- Joins the shoulder's roll drive to the arm-twist drive in a child-sized robot's arm. 200 a year, indoors.
- Datum: the roll axis lies along y; the hanging arm points to −z.
- Roll drive: 40 mm flange with its face at y = −27, looking to −y; 20 mm pilot, 2.5 high; six M4 threads on a 32 mm circle, the first on +x.
- Twist drive: axis x = y = 0. Its lid, x ±21 and y −21 to 37, rests on the link at z = −112. M3 screws at (±16, −16) and (±17, 33). Spigot 32 mm.
- Its stop lug, 18 mm in radius and 16° wide, must stop 82° either side of +y.
- Its lead clamp, 10 wide, reaches y = −28.5 from z = −97 to −70. A 3 mm lead comes to it from outside.
- Two M3 shell screws pass along y at x = ±16, z = −72.
- Load: 27 N at the fingertips, 509 mm below the roll axis.
- Room: a bore about z, 93 mm at the arm's lower end and about 84 mm at its narrowest, near z = −45.

Two drive faces at right angles call for an L. Milling it from 6.35 mm angle of 6061-T6 aluminium gives that corner without a bend or a weld.

The upright leg is 44 mm wide. A 12 × 79 mm slot lets the lead in and gives the clamp room, and leaves 16 mm of metal on each side. At the shell screws the moment is 27 × 437 = 11.8 N m on 169 mm³, or 70 MPa.

The foot has a 32 mm opening for the spigot, widened to 19.6 mm radius over half a turn. The ends of that track stop the lug, so no separate stops are needed. Beside the opening the foot grows to 50 mm wide, yet only about 5.5 mm remains on each side. If the plate carried the arm there alone, it would see about 145 MPa, still below this alloy's yield of 240 MPa, and the bolted drive case helps. The drive's M3 threads are tapped straight through the foot.

CAD program (OpenSCAD, mm):

```openscad
// Upper arm link.

$fn = 96;
eps = 0.01;

TWIST_RANGE = [-80, 80];
OVERRUN = 2;  // from the end of a range to the hard stop, at which the angle sensor is zeroed
TWIST_AT = 119;
LINK = 6.35;  // wall of the aluminium angle of all links
FLANGE_OFFSET = 27;  // output face from a limb's middle
FLANGE_STAND = 7;  // and from the servo's lid
UPPER_HALF = 22;
SLEEVE_SCREWS = [[-16, -72], [16, -72]];  // [x, z]
LUG_RISE = 2;
LUG_ANGLE = 16;
LUG_CORNER = 1.6;
LEAD_SLOT = [12, 79];  // for the bus and the twist servo's lead holder

// Large servo, at the top of the link
LARGE_PILOT_D = 20;
LARGE_BOLT_CIRCLE = 32;
LARGE_BOLTS = 6;

// Medium servo, under the foot
MEDIUM_NOSE = 37;  // from the output axis to the motor end of the case
MEDIUM_SCREW = 3;
MEDIUM_MOUNTS = [[-16, -16], [16, -16], [-17, 33], [17, 33]];
MEDIUM_FLANGE_D = 28;
MEDIUM_SPIGOT_D = MEDIUM_FLANGE_D + 4;
MEDIUM_LUG_R = MEDIUM_SPIGOT_D / 2 + LUG_RISE;

CLEAR_M3 = 3.4;
CLEAR_M4 = 4.5;

outer = -FLANGE_OFFSET - LINK;
length = TWIST_AT - FLANGE_STAND + LINK;
foot = [[UPPER_HALF, -20, 8], [25, -12, 8], [25, 12, 8], [UPPER_HALF, MEDIUM_NOSE, 6]];

function polar(r, angle) = [r * cos(angle), r * sin(angle)];
function xy(c) = [c[0], c[1]];
function unit(v) = v / norm(v);

// Points of the arc that rounds corner c between its neighbours p and n.
function corner_arc(p, c, n, r) =
    let (a = unit(p - c), b = unit(n - c),
         inside = acos(a * b),
         centre = c + unit(a + b) * r / sin(inside / 2),
         from = c + a * r / tan(inside / 2) - centre,
         start = atan2(from[1], from[0]),
         turn = (a[1] * b[0] - a[0] * b[1] > 0 ? 1 : -1) * (180 - inside),
         steps = ceil(abs(turn) * $fn / 360))
    [for (i = [0:steps]) centre + polar(r, start + turn * i / steps)];

// A face through corners [u, v, radius].
module rounded(corners) {
    count = len(corners);
    polygon([for (i = [0:count - 1])
        let (c = corners[i],
             p = corners[(i + count - 1) % count],
             n = corners[(i + 1) % count])
        each c[2] > 0 ? corner_arc(xy(p), xy(c), xy(n), c[2]) : [xy(c)]]);
}

module symmetric(half) {
    rounded(concat(half, [for (i = [len(half) - 1:-1:0]) [-half[i][0], half[i][1], half[i][2]]]));
}

module oblong(width, height, radius) {
    symmetric([[width / 2, -height / 2, radius], [width / 2, height / 2, radius]]);
}

module sector(r, start, end) {
    steps = ceil((end - start) * $fn / 360);
    polygon(concat([[0, 0]], [for (i = [0:steps]) polar(r, start + (end - start) * i / steps)]));
}

module along_y(y0, y1) {
    translate([0, y1, 0]) rotate([90, 0, 0]) linear_extrude(y1 - y0) children();
}

module along_z(z0, z1) {
    translate([0, 0, z0]) linear_extrude(z1 - z0) children();
}

// The opening in a servo's mount: round for the spigot, and wider where the lug runs.
// Its two ends are the joint's hard stops.
module stop_track() {
    past = LUG_ANGLE / 2 + OVERRUN;
    offset(r = LUG_CORNER) offset(delta = -LUG_CORNER)
        sector(MEDIUM_LUG_R + LUG_CORNER, 90 + TWIST_RANGE[0] - past, 90 + TWIST_RANGE[1] + past);
    circle(d = MEDIUM_SPIGOT_D);
}

// Pilot and screw holes that suit a servo's output flange, from its face outward.
module flange_holes() {
    along_z(-eps, LINK + eps) {
        circle(d = LARGE_PILOT_D);
        for (k = [0:LARGE_BOLTS - 1])
            translate(polar(LARGE_BOLT_CIRCLE / 2, 360 * k / LARGE_BOLTS)) circle(d = CLEAR_M4);
    }
}

// Opening and tapped holes of the plate that a servo's lid lies on.
module mount_holes() {
    along_z(-FLANGE_STAND - eps, LINK - FLANGE_STAND + eps) {
        stop_track();
        for (at = MEDIUM_MOUNTS) translate(at) circle(d = MEDIUM_SCREW);
    }
}

// An angle that hangs on a servo's flange, with a slot for the cable.
module link_blank() {
    difference() {
        union() {
            along_y(outer, -FLANGE_OFFSET)
                symmetric([[UPPER_HALF, -length, 0], [UPPER_HALF, UPPER_HALF, UPPER_HALF - 1]]);
            along_z(-length, LINK - length)
                symmetric(concat([[UPPER_HALF, outer, 0]], foot));
        }
        translate([0, -FLANGE_OFFSET, 0]) rotate([90, 0, 0]) flange_holes();
        along_y(outer - eps, -FLANGE_OFFSET + eps)
            translate([0, -22 - LEAD_SLOT[1] / 2]) oblong(LEAD_SLOT[0], LEAD_SLOT[1], 3.9);
    }
}

difference() {
    link_blank();
    translate([0, 0, -TWIST_AT]) rotate([0, 180, 0]) mount_holes();
    along_y(outer - eps, -FLANGE_OFFSET + eps)
        for (at = SLEEVE_SCREWS) translate(at) circle(d = CLEAR_M3);
}
```
